A small holding brake sits above the belt pulley of a robot's lift motor. Four of these parts carry the brake's plate over the motor's plate.

- The two steel plates face each other 27 mm apart, and must be parallel, or the brake's disc would rub.
- One M4 screw passes through each part from the upper plate into a thread in the lower one. Tightened to 4 N m, it pulls with about 5 kN.
- The screws stand 12 and 38 mm from the shaft's centre lines.
- Between them turns a pulley with flanges 38.4 mm across, and its belt leaves to one side.
- The brake weighs 0.4 kg and holds 1 N m.
- Needed: 6,000 a year.

The screw's clamping force is the real load here. The brake's 1 N m, shared by four posts about 40 mm from the shaft, is only 6 N on each.

A plain sleeve is enough: 8 mm outside, a 4.5 mm clearance bore, 27 mm long. Its section of 34 mm² carries 5,000 / 34 = 147 MPa, about half the yield of 6061-T6. The outside is the bar's own 8 mm diameter, so a lathe only drills, faces and parts off, which suits 6,000 a year.

Standing 40 mm out, the posts leave more than 16 mm to the pulley's flanges. What matters is equal length, since the four posts set the brake plate parallel. Tumbling takes off the burrs that would spoil that.

The part in CadQuery (millimetres):

```python
"""Brake post."""

import cadquery as cq

CLEAR = {3: 3.4, 4: 4.5, 5: 5.5, 6: 6.6, 10: 11}

bore = CLEAR[4]
od = 8
length = 27

result = cq.Workplane("XY").circle(od / 2).circle(bore / 2).extrude(length)
```
